A gantry robot's beam rests on two uprights. This is the right one; no cables run in it.

Heights are from the top of the base plate, positions from the upright's axis.
- Below: a 20 mm steel base plate with a 20 mm drain hole on the axis.
- Above: the underside of a 320 x 420 mm steel cap plate, at 1,660 mm.
- Jacking screws hang below the cap at x = ±132 mm, y = 0 and ±182 mm. Their nuts measure 35 mm across corners and need a spanner.
- Loads: 8.2 kN down, 2.0 kN m fore and aft, and 1.1 kN sideways at 1,825 mm.
- Under the sideways load, bending of the upright may move that point by 0.5 mm at most.
- Coolant mist; water must not collect inside.
- 60 a year.

Stiffness sets the section, so I start from the 0.5 mm. A 200 mm square tube with an 8 mm wall has I = 36 x 10⁶ mm⁴. As a cantilever it gives 1,100 x 1,825³ / (3 x 210,000 x 36 x 10⁶) = 0.29 mm. A 150 mm tube of the same wall would give about 0.7 mm and fail.

Stress is no issue: both bending moments and the weight together make about 13 MPa at the foot.

The nuts' corners begin 114 mm from the axis. The tube's face is at 100 mm, which leaves 14 mm for the spanner.

The tube is structural S235, sawn square to 1,660 mm and welded to both plates, then painted with them. It has no holes of its own. The open bore lets condensation run down to the base plate's drain.

CAD program (build123d, mm):

```python
"""Column."""

from build123d import *

COLUMN = 200
COLUMN_WALL = 8
COLUMN_R = 16
COLUMN_L = 1660

with BuildPart() as tube:
    with BuildSketch():
        RectangleRounded(COLUMN, COLUMN, COLUMN_R)
        offset(amount=-COLUMN_WALL, mode=Mode.SUBTRACT)
    extrude(amount=COLUMN_L)

result = tube.part
```
